The upper end of a wall charger's loose front cover is open; close it, and make the same part hold the cover's top to the housing. Fitters lower the cover into place from about 10 mm above, without reaching behind it.

Datum: x from the centreline, y up from the box's lower rear edge, z from the wall.
- The cover ends on a plane through y 304 at the wall, rising 31 mm in 73 mm. It is 211 mm wide, its front at z 73, with 14 mm corners. Screw bores for 2.9 mm tapping screws run along y at x ±100.6, z 52.
- The housing has two pockets centred at x ±25: 25 mm wide, from z 0 to 7.2, floor at y 296, open at the top.
- The cover begins at z 34. Behind it the housing carries the outline on: 211 mm wide down to z 32, then narrowing evenly to 128 mm at the wall. The housing's upper end lies 0.6 mm below the cover's plane.
- The cover's lower end gets a cap of its own, screwed to both cover and housing once the cover is down.
- Walls are rough, so stay clear of them.

Outdoors, rain and sun, hands tugging at the cover. 20,000 a year.

Fitting from above without access suggests hooks that drop into the pockets. I mould them in one with the cap, in flame-retardant polycarbonate, parted on the raked underside. The grade must be UV-stabilised, or the sun makes it brittle.

The cap is a plate, 3 mm thick measured vertically, that follows the outline of cover and housing and their rake, and stops 1.5 mm short of the wall. Two hooks, each 24 mm wide, 3 mm thick and 8 mm long, point straight down. They lie between z 4 and z 7, which leaves 0.2 mm to the pocket's front wall: that wall stops the cover from being pulled off forwards, and the screwed lower cap keeps the hooks from being lifted out. Chamfers of 0.9 mm lead the tips in, and they end 2.3 mm above the pocket floor.

The screws run vertically but the plate slopes by 23°. Each head therefore gets a level seat, 6.2 mm across, sunk into the slope toward the front and built up toward the wall, with a 3.4 mm hole.

The model, in OpenSCAD:

```openscad
// Top cap.

$fn = 96;

CLEAR = 3.4;
WIDTH = 211;
HEIGHT = 338;
DEPTH = 73;
RAKE = 31;  // the top rises by RAKE from wall to front
CORNER = 14;
SLOPE = RAKE / DEPTH;
BACK_TOP = HEIGHT - RAKE;
BACK_HALF = 64;
SEAM = 34;
WALL = 3;
HOOK_SPAN = 50;
HOOK_Z = 5.5;
HOOK_W = 24;
HOOK_H = 8;
HOOK_T = 3;
HOOK_DRAFT = 1;
HOOK_CHAMFER = 0.9;
WALL_GAP = 1.5;
PORT_X = 100.6;
PORT_Z = 52;
SEAT_D = 6.2;
eps = 0.01;

// Rectangular, w x h at z0, drafted toward z1.
module pad(w, h, z0, z1, draft) {
    inset = 2 * (z1 - z0) * tan(draft);
    translate([0, 0, z0])
        linear_extrude(height = z1 - z0, scale = [(w - inset) / w, (h - inset) / h])
            square([w, h], center = true);
}

// The layer between two raked planes that leave the wall at y0 and y1.
module raked(y0, y1, z0 = WALL_GAP, z1 = 140)
    rotate([90, 0, 90])
        linear_extrude(height = 800, center = true)
            polygon([
                [y0 + z0 * SLOPE, z0],
                [y1 + z0 * SLOPE, z0],
                [y1 + z1 * SLOPE, z1],
                [y0 + z1 * SLOPE, z1]
            ]);

// The enclosure's plan as an upright bar: round in front, chamfered behind.
module column() {
    half = WIDTH / 2;
    rotate([90, 0, 0])
        linear_extrude(height = 800, center = true)
            hull() {
                polygon([
                    [-BACK_HALF, 0],
                    [BACK_HALF, 0],
                    [half, SEAM - 2],
                    [-half, SEAM - 2]
                ]);
                for (s = [-1, 1])
                    translate([s * (half - CORNER), DEPTH - CORNER])
                        circle(r = CORNER);
            }
}

module top_seats()
    for (s = [-1, 1])
        translate([s * PORT_X, BACK_TOP + PORT_Z * SLOPE - 0.2, PORT_Z])
            rotate([-90, 0, 0])
                children();

module end_cap(y)
    difference() {
        union() {
            intersection() {
                column();
                raked(y, y + WALL);
            }
            // level seats for the screw heads
            top_seats()
                translate([0, 0, -1.3])
                    cylinder(d = SEAT_D, h = 1.3);
        }
        top_seats() {
            cylinder(d = SEAT_D, h = 3);
            translate([0, 0, -6])
                cylinder(d = CLEAR, h = 7);
        }
    }

module hook() {
    chamfer_z = HOOK_H - HOOK_CHAMFER * cos(HOOK_DRAFT);
    inset = 2 * ((HOOK_H + 1) * tan(HOOK_DRAFT) + HOOK_CHAMFER);
    hull() {
        pad(HOOK_W, HOOK_T, -1, chamfer_z, HOOK_DRAFT);
        translate([0, 0, HOOK_H - eps / 2])
            cube([HOOK_W - inset, HOOK_T - inset, eps], center = true);
    }
}

union() {
    end_cap(BACK_TOP - WALL);
    for (s = [-1, 1])
        translate([s * HOOK_SPAN / 2, BACK_TOP - WALL + HOOK_Z * SLOPE, HOOK_Z])
            rotate([90, 0, 0])
                hook();
}
```
